Everything in a drone's motor is built on this part. Heights are from the arm's axis.

It stands on a face at 32 mm, with a 30 mm spigot 3 mm high and M6 screws from below at (±19, ±32.9). Two 6003 bearings, 35 mm outside and 10 wide, sit at 36 to 46 and 67 to 77 mm, with 21 mm spacers between their outer and their inner rings; thrust of 600 N may come either way. The stator has a 100 mm bore, with a keyway 3.1 mm wide and 2.3 deep at 7.5° from +x toward +y, and sits at 55 to 81 mm. Its coils begin at 53.7 mm radius and reach from 51 to 85 mm. A fan turns above 87 mm.

The stator's torque peaks at 42 N m, and forward flight bends the shaft to and fro by an estimated 60 N m. Up to 850 W of heat has to leave the motor, much of it through air drawn up from below. The bearings must stay cool. Rain and dust; 300 a year.

Bearings and stator must share one axis, or the magnets' gap becomes uneven. So I turn both seats in one set-up, from a 6061 slug that also conducts heat well.

In the middle is a 42 mm tower for the bearings, with a 3.5 mm wall. A lip below and a circlip groove above hold the outer rings both ways. Around it, a drum with a 2 mm wall carries the stator on a shoulder. Six spokes, 5 mm wide, join the two at the bottom and leave the rest open to the air, which passes the tower while still cool. Four spokes have 12 mm bosses for the M6 threads.

Inside the drum the mill leaves 24 fins, 1 mm thick and 19.5 long. They stand 28 mm high above the spokes' level and add 24 x 2 x 19.5 x 28 = 26,200 mm² to a wall of about 8,400.

The stator is bonded on, and a 3 mm hole takes a pin that backs up the bond against the torque.

The model, in FreeCAD:

```python
"""Motor base. A finned drum and the bearings' tower, on six spokes between which the air comes in."""

import math
import FreeCAD as App
import Part
from FreeCAD import Vector

SEAT_BOND = 0.04
PITCH = {3: 0.5, 4: 0.7, 5: 0.8, 6: 1, 8: 1.25}
SADDLE_TOP = 32
SPIGOT_D = 30
MOTOR_PCD = 76
STATOR_BORE = 100
STATOR_Z = (55, 81)
BEARING_D = 35
BEARING_W = 10
BEARING_Z = (36, 67)
TOWER_D = 42
DRUM_WALL = 2
CLIP_D = 37
CLIP_GROOVE = 1.6
SPOKES, SPOKE_T, SPOKE_H, SPOKE_BOSS = 6, 5, 21, 12
DRUM_FINS, DRUM_FIN, DRUM_FIN_H = 24, (19.5, 1), 28.5
KEY_D = 3
KEY_Z = 58


def polar(r, degrees):
    return r * math.cos(math.radians(degrees)), r * math.sin(math.radians(degrees))


def pair(x, y):
    return [(x, y), (x, -y)]


def four(x, y):
    return pair(x, y) + pair(-x, y)


def arc(centre, start, end):
    """The shorter arc between two points."""
    middle = (start - centre) + (end - centre)
    middle.normalize()
    return Part.Arc(start, centre + middle * (start - centre).Length, end).toShape()


def turned(edges, degrees):
    return [e.rotated(Vector(0, 0, 0), Vector(0, 0, 1), degrees) for e in edges]


def prism(edges, z, height):
    """The outline's edges, drawn in order at z = 0, raised to z and extruded."""
    face = Part.Face(Part.Wire(edges))
    return face.translated(Vector(0, 0, z)).extrude(Vector(0, 0, height))


def holes(z, spots, d, depth):
    return [Part.makeCylinder(d / 2, depth, Vector(x, y, z)) for x, y in spots]


def tapped(z, spots, size, depth):
    """Blind threads, drilled two pitches deeper."""
    return holes(z, spots, size, depth) + holes(z, spots, size - PITCH[size], depth + 2 * PITCH[size])


def spun(points):
    """A body of revolution about z, from (radius, z) points."""
    profile = Part.makePolygon([Vector(r, 0, z) for r, z in points + points[:1]])
    return Part.Face(profile).revolve(Vector(0, 0, 0), Vector(0, 0, 1), 360)


MOTOR_SCREWS = four(*polar(MOTOR_PCD / 2, 60))
BEARING_TOP = BEARING_Z[1] + BEARING_W
KEY_TURN = 180 / DRUM_FINS  # the stator's key stands between two fins


def motor_base_blank():
    """The motor base as the lathe leaves it."""
    seat, bore, top = (STATOR_BORE - SEAT_BOND) / 2, BEARING_D / 2, STATOR_Z[1]
    return spun([(SPIGOT_D / 2 + 0.5, SADDLE_TOP), (seat + 1.5, SADDLE_TOP), (seat + 2, SADDLE_TOP + 0.5), (seat + 2, STATOR_Z[0]), (seat, STATOR_Z[0]), (seat, top - 1), (seat - 0.5, top),
                 (bore + 0.8, top), (bore, top - 0.8), (bore, BEARING_TOP + CLIP_GROOVE), (CLIP_D / 2, BEARING_TOP + CLIP_GROOVE), (CLIP_D / 2, BEARING_TOP), (bore, BEARING_TOP),
                 (bore, BEARING_Z[0]), (SPIGOT_D / 2, BEARING_Z[0]), (SPIGOT_D / 2, SADDLE_TOP + 0.5)])


drum, rim = STATOR_BORE / 2 - DRUM_WALL, STATOR_BORE / 2 + 5


def drum_pocket():
    """The room between the drum and the tower, less the round-nosed fins."""
    half, r = DRUM_FIN[1] / 2, 3.1
    nose = drum - DRUM_FIN[0]
    x, y = math.sqrt((drum - r) ** 2 - (half + r) ** 2), half + r
    turn, step = math.degrees(math.atan2(y, x)), 360 / DRUM_FINS
    fin = [
        arc(Vector(x, -y, 0), Vector(*polar(drum, -turn)), Vector(x, -half, 0)),
        Part.makeLine(Vector(x, -half, 0), Vector(nose + half, -half, 0)),
        Part.Arc(Vector(nose + half, -half, 0), Vector(nose, 0, 0), Vector(nose + half, half, 0)).toShape(),
        Part.makeLine(Vector(nose + half, half, 0), Vector(x, half, 0)),
        arc(Vector(x, y, 0), Vector(x, half, 0), Vector(*polar(drum, turn))),
        arc(Vector(0, 0, 0), Vector(*polar(drum, turn)), Vector(*polar(drum, step - turn))),
    ]
    edges = []
    for i in range(DRUM_FINS):
        edges += turned(fin, i * step)
    z = STATOR_Z[1] - DRUM_FIN_H
    tower = Part.makeCylinder(TOWER_D / 2, DRUM_FIN_H, Vector(0, 0, z))
    return prism(edges, z, DRUM_FIN_H).cut(tower)


def air_windows():
    """The openings between the spokes, with rounded corners at the tower and the screw bosses."""
    half, r = SPOKE_T / 2, 4.2
    tower, boss = TOWER_D / 2, SPOKE_BOSS / 2
    y = half + r
    root = math.sqrt((tower + r) ** 2 - y ** 2)
    reach = math.sqrt((boss + r) ** 2 - y ** 2)

    def flank(side, has_boss):
        """One side of a spoke along x, from the tower to the rim."""
        centre = Vector(root, side * y, 0)
        start = Vector(root, side * half, 0)
        edges = [arc(centre, centre * (tower / (tower + r)), start)]
        if has_boss:
            screw = Vector(MOTOR_PCD / 2, 0, 0)
            inner = screw + Vector(-reach, side * y, 0)
            outer = screw + Vector(reach, side * y, 0)
            a = Vector(inner.x, side * half, 0)
            b = screw + (inner - screw) * (boss / (boss + r))
            c = screw + (outer - screw) * (boss / (boss + r))
            d = Vector(outer.x, side * half, 0)
            edges += [Part.makeLine(start, a), arc(inner, a, b), arc(screw, b, c), arc(outer, c, d)]
            start = d
        end = Vector(math.sqrt(rim ** 2 - half ** 2), side * half, 0)
        return edges + [Part.makeLine(start, end)]

    step = 360 / SPOKES

    def span(radius, turn):
        """The arc about z from one spoke to the next."""
        return arc(Vector(0, 0, 0), Vector(*polar(radius, turn)), Vector(*polar(radius, step - turn)))

    at_tower = span(tower, math.degrees(math.atan2(y, root)))
    at_rim = span(rim, math.degrees(math.asin(half / rim)))
    windows = []
    for i in range(SPOKES):
        # the two spokes along x carry no motor screws
        edges = turned(flank(1, i % 3 != 0) + [at_rim], i * step)
        edges += turned(reversed(flank(-1, (i + 1) % 3 != 0)), (i + 1) * step)
        edges += turned([at_tower], i * step)
        windows.append(prism(edges, SADDLE_TOP, SPOKE_H))
    return windows


base = motor_base_blank()
base = base.cut(drum_pocket()).removeSplitter()
for window in air_windows():
    base = base.cut(window)
for hole in tapped(SADDLE_TOP, MOTOR_SCREWS, 6, 13):
    base = base.cut(hole)
key_x, key_y = polar(STATOR_BORE / 2, KEY_TURN)
base = base.cut(Part.makeCylinder(KEY_D / 2, 2 * DRUM_WALL, Vector(key_x, key_y, KEY_Z), Vector(-key_x, -key_y, 0)))

result = base.removeSplitter()
Part.show(result)
```
